- Joins a wheel drive to the lower end of a rover's tubular leg; one part serves all four wheels.
- Datum: where wheel axis and tube axis cross, at right angles. Outboard is positive.
- Leg: 30 mm tube ending 58 mm past the datum, with M6 cross bolts 42 mm each side of it, square to both axes, and a 16 mm cable port facing outboard.
- Drive: flange face at +26 mm, with a 60 x 3 mm spigot and six M5 threads on an 86 mm circle at 50, 90, 130, 230, 270 and 310° from the tube. The 52 mm motor reaches back to +17 mm; its 14 mm plug sits behind it.
- Rear wheels: an M8 screw on the wheel axis holds a link's ball, whose end face is at −32 mm.
- Load: 350 N in a bump, at +127 mm; 25 N m of drive torque.
- Stones and sand. 4 a year.

Two tubes' worth of space meet here at right angles, with a cable turning the corner inside. Printed PA12 makes that in one piece, and four a year pay for no mould.

The leg's socket is a 44 mm square block with 13 mm corners, 124 mm long, bored 30.3 mm. A 4 mm end wall stops the tube. The bolt holes are reamed to 6.03 mm together with the tube, since the overhung wheel twists the leg and any play would show at the wheel.

A 102 mm disc, 14 mm thick, takes the drive. A 60.3 mm recess centres the spigot, a 54 mm pocket clears the motor, and a 16 mm port leads the plug into the leg. The bump tips the disc with 350 × 0.101 = 35 N m, about 300 N on the hardest-pulled screw.

A 22 mm boss at the back holds an M8 insert for the link. Two slots open the socket's inboard wall.

CAD program (OpenSCAD, mm):

```openscad
// Leg mount.

$fn = 192;

CLEAR_M5 = 5.5;  // clearance hole
PLAY = 0.3;
LEG_D = 30;
LEG_PAST = 58;
SOCKET = 44;
MOUNT_BOLTS = [-42, 42];
LEG_BOLT_HOLE = 6.03;  // reamed close on the M6 bolts, which hold each leg against the twist of its overhung wheel
MOUNT_D = 102;
MOUNT_Z = [12, 26];
MOUNT_PCD = 86;
MOUNT_BOSS_Z = -32;
MOUNT_SCREW_ANGLES = [50, 90, 130, 230, 270, 310];
MOTOR_D = 52;
MOTOR_PORT = 16;

end = LEG_PAST + 4;
half = SOCKET / 2;
eps = 0.01;

module boss(d, z0, z1) {
    translate([0, 0, z0])
        cylinder(d = d, h = z1 - z0);
}

module slot(length, width, z0, z1) {
    translate([0, 0, z0])
        linear_extrude(z1 - z0)
            hull()
                for (s = [-1, 1])
                    translate([s * (length - width) / 2, 0])
                        circle(d = width);
}

module socket() {
    rotate([90, 0, 90])
        linear_extrude(2 * end, center = true)
            offset(r = 13)
                square(SOCKET - 2 * 13, center = true);
}

difference() {
    union() {
        socket();
        boss(MOUNT_D, MOUNT_Z[0], MOUNT_Z[1]);
        boss(22, MOUNT_BOSS_Z, 0);  // takes the differential's link on the rear legs
    }

    rotate([90, 0, 90])
        boss(LEG_D + PLAY, -end - eps, LEG_PAST);
    boss(MOTOR_D + 2, MOUNT_Z[0] + 4, MOUNT_Z[1] + eps);
    boss(60 + PLAY, MOUNT_Z[1] - 3.5, MOUNT_Z[1] + eps);
    boss(MOTOR_PORT, 0, MOUNT_Z[1] + eps);  // the motor's plug passes into the leg

    for (a = MOUNT_SCREW_ANGLES)
        rotate([0, 0, a])
            translate([MOUNT_PCD / 2, 0, 0])
                boss(CLEAR_M5, MOUNT_Z[0] - eps, MOUNT_Z[1] + eps);

    for (x = MOUNT_BOLTS)
        translate([x, 0, 0])
            rotate([90, 0, 0])
                boss(LEG_BOLT_HOLE, -half - eps, half + eps);

    // M8 insert
    boss(8 + 1, MOUNT_BOSS_Z - eps, MOUNT_BOSS_Z + 14);

    for (s = [-1, 1])
        translate([s * 35, 0, 0])
            slot(42, 12, -half - eps, 0);
}
```
